This link passes a pedal's push to the bar that presses two rubber brake pads on the floor. Its upper end turns on a 12 mm shoulder screw, where 14 mm is free between the pedal lever and a shim under the screw's head; its lower end turns on a 20 mm ground bar, parallel to the screw and 32 mm from it, with the floor 51 mm below the bar's axis. Locked, each pad pushes back with 560 N, nearly straight along the link. The floor is often wet, and 200 are needed a year.

The link is a short strut under 2 × 560 = 1,120 N, so plain S235 plate does. It is laser cut and zinc plated against the wet floor, and both eyes are reamed in a jig, since their distance sets how hard the pads are pressed.

Plate of 12.7 mm leaves 14 − 12.7 = 1.3 mm of end play. Rolled plate may be half a millimetre thicker and must still turn freely. In the smaller eye the pressure is 1,120 / (12 × 12.7) = 7.3 MPa, low enough to run without a bush at a pedal's pace.

End radii of 17 and 13 mm leave 7 mm of steel round both the 20 mm and the 12 mm eye. Straight tangents join them, so the strut has no waist.

The part in FreeCAD (millimetres):

```python
"""Toggle."""

import math
import FreeCAD as App
import Part
from FreeCAD import Vector


def polar(r, angle, about=(0, 0)):
    return Vector(about[0] + r * math.cos(math.radians(angle)), about[1] + r * math.sin(math.radians(angle)), 0)


TOGGLE_LINK = 32
BRAKE_BAR_D = 20
TOGGLE_PLATE = 12.7


def toggle_outline():
    big_r, small_r = 17, 13
    link_end = (TOGGLE_LINK, 0)
    out = math.degrees(math.acos((big_r - small_r) / TOGGLE_LINK))
    big_top, big_bottom = polar(big_r, out), polar(big_r, -out)
    small_top, small_bottom = polar(small_r, out, link_end), polar(small_r, -out, link_end)
    return Part.Face(Part.Wire([
        Part.Arc(big_top, polar(big_r, 180), big_bottom).toShape(),
        Part.LineSegment(big_bottom, small_bottom).toShape(),
        Part.Arc(small_bottom, polar(small_r, 0, link_end), small_top).toShape(),
        Part.LineSegment(small_top, big_top).toShape(),
    ]))


outline = toggle_outline()
thickness = TOGGLE_PLATE
cuts = [
    Part.makeCylinder(BRAKE_BAR_D / 2, thickness + 2, Vector(0, 0, -1)),
    Part.makeCylinder(12 / 2, thickness + 2, Vector(TOGGLE_LINK, 0, -1)),
]

part = outline.extrude(Vector(0, 0, thickness))
for hole in cuts:
    part = part.cut(hole)

result = part
Part.show(result)
```
